- Rear half of a housing that joins the legs of a folding hand truck to its handle tubes. A front half meets it on the plane through all tube axes and takes the nuts.
- Datum: centre line and underside of the housing.
- Steel legs, 20 mm round, enter at 171 mm each side. From 3 mm below the datum they curve inward on a 40 mm radius and run level at height 37 to steel sleeves, with a 2 mm weld bead there.
- Sleeves: 25 wide, 35 deep, at 87 mm each side, heights 9 to 79. Tubes of 22 x 32 mm rise out of them.
- M5 cross holes exist in the legs (166 out, 16.5 up) and in sleeves and tubes (16.5 and 61 up).
- Folded wheels pass 24 mm behind the joint plane, up to height 37.
- The steel takes the handle's bending. This part clamps, ties left to right, and lets a hand carry the 4.5 kg truck.
- Outdoor use; 50,000 a year.

The steel carries the bending, so plain PP is enough, injection moulded and open toward the joint.

The shell is 371 mm wide and 103 mm high. Shoulders over the curved legs are 14 mm deep with 2.5 mm walls and thin ribs. The sleeves reach 17.5 mm back, so the channels over them are 19 mm deep, which leaves 1.5 mm of wall. With button heads of 2.75 mm on top, that makes 21.75 mm, inside the 24 mm that the wheels leave.

A slot of about 129 x 25 mm between the lower bar and the crest takes the hand. The crest is cored to 2 mm, between the channels' and shoulders' walls, so that they shrink alike. The channels' inside corners have a 3 mm radius like the tubes, because sharp ones would bow the shell as it cools.

Thirteen M5 screws close the housing: six through legs, sleeves and tubes, seven between them. Six heads sit in round seats in the shoulders and lower bar.

CAD program (FreeCAD, mm):

```python
"""Yoke shell: the housing's rear half, laid on its joint plane.

x = 0 is the centre line, y is the height above the underside, and z runs to the rear from the joint.
Posts are the legs, shoes the sleeves.
"""

import math

import FreeCAD as App
import Part
from FreeCAD import Vector

WALL, RIB, DRAFT = 2.5, 1.6, 1
SIDES = (-1, 1)
POST_X = 171
HINGE_Z = 44
POST_D = 20
POST_FOOT = 9
POST_R, BEND_START = 40, -3
BORE_D = 20.3
COLLAR_Z = HINGE_Z + 82
YOKE_Z, UPRIGHT_X, CHANNEL_W, CHANNEL_H, SEAT_D, SCREW_HOLE = COLLAR_Z + 52, 87, 29, (9, 103), 10, 5.5
YOKE_T, CREST_T, SEAT_T, CHANNEL_T = 14, 4, 11.5, 19  # depths from the seam
CREST_WALL = 2  # midway between the walls of shoulders and channels, so that they shrink alike
SHOULDER = [(156.5, 0), (185.5, 0), (185.5, 31, 45), (133, 62.5, 60), (117.5, 102.5, 14), (90, 102.5), (90, 18), (134, 18, 60), (156.5, 12.5, 12)]
CREST = [(20, 68, 300), (65.5, 66.5, 12), (65.5, 51), (76, 51), (76, 102.5), (71, 102, 3), (64, 96, 14), (51, 94, 1.2), (56.5, 80.5, 1.6), (52, 78.5, 1.6), (43.5, 99, 4), (35.5, 78.5, 1.6), (31, 80.5, 1.6), (35.5, 92, 1.2)]
CREST_ROOM = [(20, 70, 300), (67.5, 68.5, 12), (67.5, 55, 1), (72, 55, 1), (72, 99.5, 1), (66, 94, 1), (66, 83, 5), (59.5, 83, 1), (57.5, 77, 4), (49.5, 77, 3), (43.5, 93, 2), (37.5, 77, 3), (27.5, 77, 4), (32.5, 90, 1)]
LOWER_BAR = [(UPRIGHT_X, 19), (UPRIGHT_X, 55), (65, 55, 3.5), (64.5, 42, 9)]
NECK_SCREW, TUBE_SCREWS = (166, 16.5), (16.5, 61)
NECK_SCREWS = [(s * NECK_SCREW[0], NECK_SCREW[1], SEAT_T, 30) for s in SIDES]
SHELL_SCREWS = [(s * x, h, SEAT_T, 25) for x, h in ((110, 91), (35.5, 31)) for s in SIDES]
CREST_SCREWS = [(x, h, CREST_T, 16) for x, h in ((-61, 88), (0, 79), (61, 88))]
CHANNEL_SCREWS = [(s * UPRIGHT_X, h, CHANNEL_T, 45) for h in TUBE_SCREWS for s in SIDES]
YOKE_SCREWS = NECK_SCREWS + SHELL_SCREWS + CREST_SCREWS + CHANNEL_SCREWS
NUT_BOSS = 12.5
SHOE = (25, 35, 70)
BEAD = 2
SPACER_H = 58
POST_LEG = POST_X - POST_R - UPRIGHT_X - SHOE[0] / 2
OUTER = (22, 32, 348)
TUBE_R = 3
PLAY = 0.5
LOWER_HEAD = 4
LOWER_SHANK = 20
UPPER_HEAD = 14
UPPER_BOLT_H = -6
UPPER_NOSE = 4.5
OUTER_Z = YOKE_Z + CHANNEL_H[0]
MIDDLE_Z = OUTER_Z + SPACER_H + LOWER_HEAD  # foot of the handle's middle tube when the handle is closed
INNER_Z = MIDDLE_Z + LOWER_SHANK + UPPER_HEAD
UPPER_BOLT_Z = INNER_Z + UPPER_BOLT_H


def outline(corners, z, inset=0):
    """A wire at height z through anticlockwise corners (u, v) or (u, v, radius), its sides moved inward by the inset."""
    points = [Vector(u, v, z) for u, v, *_ in corners]
    sides = [(q - p).normalize() for p, q in zip(points, points[1:] + points[:1])]
    turns = []
    for corner, point, a, b in zip(corners, points, sides[-1:] + sides[:-1], sides):
        half = a.cross(b).z / (1 + a.dot(b))  # tangent of half the turn
        left_a = Vector(-a.y, a.x, 0)
        left_b = Vector(-b.y, b.x, 0)
        if len(corner) > 2:
            reach = corner[2] * abs(half)
            radius = math.copysign(corner[2], half)  # negative in a right turn
            centre = point - a * reach + left_a * radius
            middle = centre + (point - centre).normalize() * abs(radius - inset)
            turns.append((point + left_a * inset - a * reach, middle, point + left_b * inset + b * reach))
        else:
            sharp = point + left_a * inset - a * (half * inset)
            turns.append((sharp, None, sharp))
    edges = []
    for (start, middle, end), following in zip(turns, turns[1:] + turns[:1]):
        if middle is not None:
            edges.append(Part.Arc(start, middle, end).toShape())
        edges.append(Part.LineSegment(end, following[0]).toShape())
    return Part.Wire(edges)


def mirrored(corners):
    return [(-u, *rest) for u, *rest in reversed(corners)]


def span(u0, u1, v0, v1):
    return [(u0, v0), (u1, v0), (u1, v1), (u0, v1)]


def centred(width, depth):
    return span(-width / 2, width / 2, -depth / 2, depth / 2)


def top_edges(body):
    return max(body.Faces, key=lambda f: f.CenterOfMass.z).Edges


def other_side(body):
    return body.mirror(Vector(0, 0, 0), Vector(1, 0, 0))


def drafted(corners, z0, z1, angle=DRAFT, inset=0, edge=0):
    """The outline drawn up from z0 to z1: true size at z = 0, narrowing upward, its top edge rounded."""
    slope = math.tan(math.radians(angle))
    wires = [outline(corners, z, inset + z * slope) for z in (z0, z1)]
    body = Part.makeLoft(wires, True, True)
    if edge:
        body = body.makeFillet(edge, top_edges(body))
    return body


def drafted_disc(diameter, z0, z1, angle=DRAFT):
    """A round body from z0 to z1: true size at z = 0, narrowing upward."""
    slope = math.tan(math.radians(angle))
    disc = Part.makeCone(diameter / 2 - z0 * slope, diameter / 2 - z1 * slope, z1 - z0, Vector(0, 0, z0))
    return disc.rotated(Vector(0, 0, 0), Vector(0, 0, 1), 90)  # the cone's seam edge goes where a rib covers it


def post_bar(diameter):
    """The post's shape; y = 0 where it enters the yoke."""
    foot = Vector(POST_X, HINGE_Z - POST_FOOT - YOKE_Z, 0)
    bend_start = Vector(POST_X, BEND_START, 0)
    bend_end = Vector(POST_X - POST_R, BEND_START + POST_R, 0)
    bend_middle = Vector(POST_X - POST_R, BEND_START, 0) + Vector(1, 1, 0) * (POST_R / math.sqrt(2))
    path = Part.Wire([
        Part.LineSegment(foot, bend_start).toShape(),
        Part.Arc(bend_start, bend_middle, bend_end).toShape(),
        Part.LineSegment(bend_end, bend_end - Vector(POST_LEG, 0, 0)).toShape(),
    ])
    profile = Part.Wire([Part.Circle(foot, Vector(0, -1, 0), diameter / 2).toShape()])
    return path.makePipeShell([profile], True, False)


def shoulder(inset):
    body = drafted(SHOULDER, 0, YOKE_T - inset, inset=inset)
    for near, radius in (((150, 52), 12.5), ((110, 18), 9)):
        point = Part.Vertex(Vector(*near, YOKE_T))
        rim = min(body.Edges, key=lambda e: e.distToShape(point)[0])
        body = body.makeFillet(radius - inset, [rim])
    return body


def yoke_body(inset):
    """Shoulders and lower bar of one shell; with an inset, the room inside them."""
    bar = drafted(LOWER_BAR + mirrored(LOWER_BAR), 0, YOKE_T - inset, inset=inset, edge=3 - inset)
    side = shoulder(inset)
    return side.multiFuse([other_side(side), bar])


def channel_seat(width, depth, top, radius=TUBE_R):
    """Its corners are as round as the tube's, so that the shell bows less as it cools"""
    seat = drafted(span(-width / 2, width / 2, -2, top), -depth, 0, 0.6)
    edges = sorted(top_edges(seat), key=lambda e: e.CenterOfMass.x)
    seat = seat.makeFillet(radius, [edges[0], edges[-1]])
    return seat.translated(Vector(UPRIGHT_X, CHANNEL_H[0], depth / 2))


def yoke_seats():
    """Where the posts, their weld beads, the shoes and the outer tubes lie in a shell"""
    bead = drafted(centred(4 * BEAD, BORE_D + 2 * BEAD), -1, POST_D / 2 + BEAD)
    seats = post_bar(BORE_D)
    for seat in (
        bead.translated(Vector(UPRIGHT_X + SHOE[0] / 2, BEND_START + POST_R, 0)),
        channel_seat(SHOE[0] + PLAY, SHOE[1], SHOE[2] + PLAY),
        channel_seat(OUTER[0] + PLAY, OUTER[1] + PLAY, CHANNEL_H[1]),
        channel_seat(UPPER_NOSE + 2, SHOE[1] - 0.6, UPPER_BOLT_Z - OUTER_Z + UPPER_NOSE / 2 + 0.7, 0.5),  # a groove that only the front half needs, for the tips of the handle's lock bolts; here it stays empty
    ):
        seats = seats.fuse(seat)
    return seats.fuse(other_side(seats))


def crest_room():
    """The crest is cored from the seam; its rim and the screws' bosses stay"""
    top = CREST_T - CREST_WALL
    boss = drafted_disc(SEAT_D, -1, top, -DRAFT).translated(Vector(*CREST_SCREWS[1][:2], 0))
    room = drafted(CREST_ROOM + mirrored(CREST_ROOM), -1, top).cut(boss)
    return room.makeFillet(0.6, top_edges(room))


def yoke_half():
    """The shells close round the shoes and posts, and tie left to right; z = 0 is their seam."""
    rib = drafted(span(0.5 - CHANNEL_W / 2, CHANNEL_W / 2 - 0.5, *CHANNEL_H), -1, YOKE_T, -0.5)
    ribs = [rib.translated(Vector(s * UPRIGHT_X, 0, 0)) for s in SIDES]
    for x, h, angle in ((171, 7, 0), (162, 27, 40), (145, 37, 70), (128, 50, 90), (110, 60, 90), (12, 30, 90), (56, 30, 90)):
        rib = drafted(centred(90 if angle else 40, RIB + 0.2), -1, YOKE_T, -0.5)
        for s in SIDES:
            ribs.append(rib.rotated(Vector(0, 0, 0), Vector(0, 0, 1), s * angle).translated(Vector(s * x, h, 0)))
    for x, h, *_ in NECK_SCREWS + SHELL_SCREWS:
        ribs.append(drafted_disc(NUT_BOSS, -1, YOKE_T, -DRAFT).translated(Vector(x, h, 0)))
    ribs = ribs[0].multiFuse(ribs[1:])

    half = yoke_body(0).fuse(drafted(CREST + mirrored(CREST), 0, CREST_T, edge=0.9))
    channel = drafted(span(-CHANNEL_W / 2, CHANNEL_W / 2, *CHANNEL_H), 0, CHANNEL_T, edge=2)
    for s in SIDES:
        half = half.fuse(channel.translated(Vector(s * UPRIGHT_X, 0, 0)))
    return half.cut(yoke_body(WALL).cut(ribs)).cut(crest_room())


def screw_holes():
    hole = drafted_disc(SCREW_HOLE, -SEAT_T - 1, CHANNEL_T, 0.6)
    return [hole.translated(Vector(x, h, SEAT_T)) for x, h, *_ in YOKE_SCREWS]


shell = yoke_half()
for x, h, z, _ in NECK_SCREWS + SHELL_SCREWS:
    shell = shell.cut(drafted_disc(SEAT_D, 0, 4, -8).translated(Vector(x, h, z)))
shell = shell.cut(yoke_seats())
for hole in screw_holes():
    shell = shell.cut(hole)

result = shell.removeSplitter()
Part.show(result)
```
